This stub carries one side of a tilting camera pod and takes its drive through a slip clutch. 60 a year; distances in mm outward from the pod's middle, along the tilt axis.

- Pod: bore 17, from the side face at 25.5 in to a floor at 22. On radius 5.3 it has M2.5 threads at 60, 180 and 300 degrees, and a 2.5 dowel at 0 degrees, 3 proud. The joint must seal.
- Fork: shaft seal 17 x 23 x 3 from 27.5; bearing 17 x 26 x 5 from 31 to 36, inner ring turning.
- Clutch, stacked outward: lining 0.5, wheel web 1.5 (from 37.9, bore 21), lining 0.5, plate 0.91 with a bore flatted to 18.7, spring 0.75, nut M20 x 0.5, 2.5 thick. Linings and plate are 28 across. It slips at 0.9 N m.
- Cover: clear to 44.6 within 28 diameter. Beyond, a curved slot accepts a 3 mm stop pin on radius 7.3 at 0 degrees, up to 47 out.
- Sewage reaches the shaft between pod and fork.

Sewage wets the journal beside the seal, so the stub is turned from 316 and passivated.

The journal is 16.96 mm where it enters the pod and seal, and grows to 17.01 under the bearing, so the ring is tight only on its seat. A groove near the inner end takes an O-ring against the pod's bore. A collar at 36 stops the bearing.

Next comes a 28 mm flange, whose face at 37.4 is the clutch's first friction surface. A 20.95 mm land centres the wheel. It ends halfway through the outer lining, so the plate can always press. The M20 x 0.5 thread beyond has two flats, 18.5 mm across, which key the plate.

Three counterbored screws clamp the stub. The dowel alone could take the slip torque: 0.9 N m / 5.3 mm = 170 N, or 35 MPa. A 2.98 mm hole holds the pressed stop pin.

CAD program (build123d, mm):

```python
"""Gear trunnion."""

from collections import namedtuple
from functools import cache
from math import cos, radians, sin
from build123d import *

CLEARANCE = {2: 2.4, 2.5: 2.9, 3: 3.4, 4: 4.5, 5: 5.5}
COUNTERBORE = {2: 4.4, 2.5: 5.1, 3: 6.1, 4: 7.8, 5: 9.5}
SUNK_HEAD = 2.24  # ISO 10642, times the thread
TIGHT = 0.02
DOWEL_PLAY = 0.03
FORK_HALF = 36
TRUNNION_D = 17
TRUNNION_X = 22
TILT_BEARING_X = 31
STOP_R = 7.3
STOP_X = 46.7
Clutch = namedtuple("Clutch", "thread outer spring nut torque")  # spring: thickness, height as set; nut: outside, spanner holes; N m
TILT_CLUTCH = Clutch(20, 28, (0.5, 0.75), (27, 1.6), 0.9)
LINING_T = 0.5
WEB_T = 1.5
CLUTCH_FLAT = 0.75
CLUTCH_STEP = 1
CLUTCH_PLAY = 0.05
CLUTCH_PACK = 2 * LINING_T + WEB_T
CLUTCH_SEAT_L = CLUTCH_PACK - LINING_T / 2
TILT_CLUTCH_X = 37.4
TILT_BOSS_END = 44.2
PLANES = {"x": Plane.YZ, "y": Plane(origin=(0, 0, 0), x_dir=(1, 0, 0), z_dir=(0, -1, 0)), "z": Plane.XY}


def outline(points):
    """A closed sketch through (u, v) or (u, v, corner radius)."""
    with BuildSketch(mode=Mode.PRIVATE) as sketch:
        with BuildLine():
            Polyline(*[p[:2] for p in points], close=True)
        make_face()
        for u, v, radius in (p for p in points if len(p) == 3 and p[2]):
            fillet(sketch.vertices().sort_by_distance((u, v, 0))[0], radius)
    return sketch.sketch


def rect(u0, u1, v0, v1, r=0):
    return outline([(u0, v0, r), (u1, v0, r), (u1, v1, r), (u0, v1, r)])


def panel(w, h, r=0, at=(0, 0)):
    return rect(at[0] - w / 2, at[0] + w / 2, at[1] - h / 2, at[1] + h / 2, r)


def discs(d, *points):
    with BuildSketch(mode=Mode.PRIVATE) as sketch:
        with Locations(*(points or [(0, 0)])):
            Circle(d / 2)
    return sketch.sketch


def circle_of(radius, count, start=0):
    return [polar(radius, start + k * 360 / count) for k in range(count)]


def polar(radius, angle):
    return radius * cos(radians(angle)), radius * sin(radians(angle))


def pad(axis, sketch, lo, hi, mode=Mode.ADD):
    """Extrudes a sketch along an axis; it is drawn in the other two, in the order x, y, z."""
    plane = PLANES[axis].offset(-hi if axis == "y" else lo)
    extrude(plane * sketch, amount=hi - lo, dir=plane.z_dir, mode=mode)


def pocket(axis, sketch, lo, hi):
    pad(axis, sketch, lo, hi, Mode.SUBTRACT)


def section(points):
    """Half section of a round piece through (r, z) or (r, z, chamfer)."""
    corners = []
    for before, p, after in zip([points[-1], *points], points, [*points[1:], points[0]]):
        at = Vector(p[:2])
        corners += [tuple(at + (Vector(q[:2]) - at).normalized() * p[2])[:2] for q in (before, after)] if len(p) == 3 else [p]
    return outline(corners)


def turn(sketch, mode=Mode.ADD):
    revolve(PLANES["y"] * sketch, Axis.Z, mode=mode)


def recess(r0, r1, z0, z1):
    turn(rect(r0, r1, z0, z1), Mode.SUBTRACT)


def facing(way, level, points=((0, 0),), spin=0):
    """Places on the plane square to an axis at that level, with their z along way."""
    k, normal = "xyz".index(way[1]), [0, 0, 0]
    normal[k] = 1 if way[0] == "+" else -1
    return [Location(Plane([*p[:k], level, *p[k:]], x_dir=(0, 1, 0) if k == 0 else (1, 0, 0), z_dir=normal)) * Rot(0, 0, spin) for p in points]


def on(frames, places=(Pos(),), z=0):
    return [frame * place * Pos(0, 0, z) for frame in frames for place in places]


def cut(places, tool):
    add([place * tool for place in places], mode=Mode.SUBTRACT)


def bore(places, d, depth, lead=0, above=0.0):
    """Holes down from each place, with a lead-in chamfer if given."""
    mouth = [(d / 2, -lead), (d / 2 + lead, 0), (d / 2 + lead, above + 0.01)] if lead else [(d / 2, above)]
    with BuildPart(mode=Mode.PRIVATE) as tool:
        turn(outline([(0, -depth), (d / 2, -depth), *mouth, (0, mouth[-1][1])]))
    cut(places, tool.part)


Screws = namedtuple("Screws", "kind d length grip places")
CAP = "ISO4762"
SUNK = "ISO10642"


def clear(screws, sunk=0.0):
    """Clearance holes, counterbored that far above the heads' seat."""
    r, head = CLEARANCE[screws.d] / 2, SUNK_HEAD * screws.d / 2
    if screws.kind == SUNK:
        bore(screws.places, 2 * r, screws.grip + 0.5, head - r, sunk)
        return
    bore(screws.places, 2 * r, screws.grip + 0.5)
    if sunk:
        bore(on(screws.places, z=sunk), COUNTERBORE[screws.d], sunk)


TRUNNION_SCREWS = Screws(CAP, 2.5, 20, 16, facing("+z", TRUNNION_X + 16, circle_of(5.3, 3, 180)))


def dowel_socket(places, d=3, depth=4.6):
    """In the piece that is set over the dowels at those places."""
    bore(on(places, [Rot(180, 0, 0)]), d + DOWEL_PLAY, depth, 0.3)


TRUNNION_DOWEL = facing("+z", TRUNNION_X, [(5.3, 0)])
TILT_CLUTCH_SEAT = facing("+z", TILT_CLUTCH_X)


def clutch_boss(clutch, seat, flange, length):
    """A clutch's flange, the seat of its wheel, and a thread with two flats for the plate."""
    r, land, outer = clutch.thread / 2, (clutch.thread + CLUTCH_STEP - CLUTCH_PLAY) / 2, clutch.outer / 2
    with BuildPart(mode=Mode.PRIVATE) as boss:
        turn(section([(0, -flange), (outer, -flange), (outer, 0), (land, 0), (land, CLUTCH_SEAT_L, 0.2), (r, CLUTCH_SEAT_L), (r, length, 0.3), (0, length)]))
        pocket("z", discs(clutch.outer) - panel(clutch.outer, clutch.thread - 2 * CLUTCH_FLAT), CLUTCH_SEAT_L, length)
    add(seat[0] * boss.part)


def trunnion(collar_end):
    r = TRUNNION_D / 2
    turn(section([(0, TRUNNION_X), (r - 0.02, TRUNNION_X, 0.3), (r - 0.02, TILT_BEARING_X - 0.6), (r + TIGHT / 4, TILT_BEARING_X - 0.1), (r + TIGHT / 4, FORK_HALF), (9.75, FORK_HALF), (9.75, collar_end), (0, collar_end)]))
    recess(r - 0.78, r, TRUNNION_X + 1.1, TRUNNION_X + 2.6)
    dowel_socket(TRUNNION_DOWEL, 2.5, 3.8)


STOP_PIN, STOP_PIN_L = facing("+z", STOP_X, [(STOP_R, 0)]), 8


@cache
def make_gear_trunnion():
    with BuildPart() as stub:
        trunnion(TILT_CLUTCH_X - 1)
        clutch_boss(TILT_CLUTCH, TILT_CLUTCH_SEAT, 1, TILT_BOSS_END - TILT_CLUTCH_X)
        clear(TRUNNION_SCREWS, 7)
        bore(STOP_PIN, 3 - TIGHT, STOP_PIN_L + 1)
    return stub.part


result = make_gear_trunnion()
```
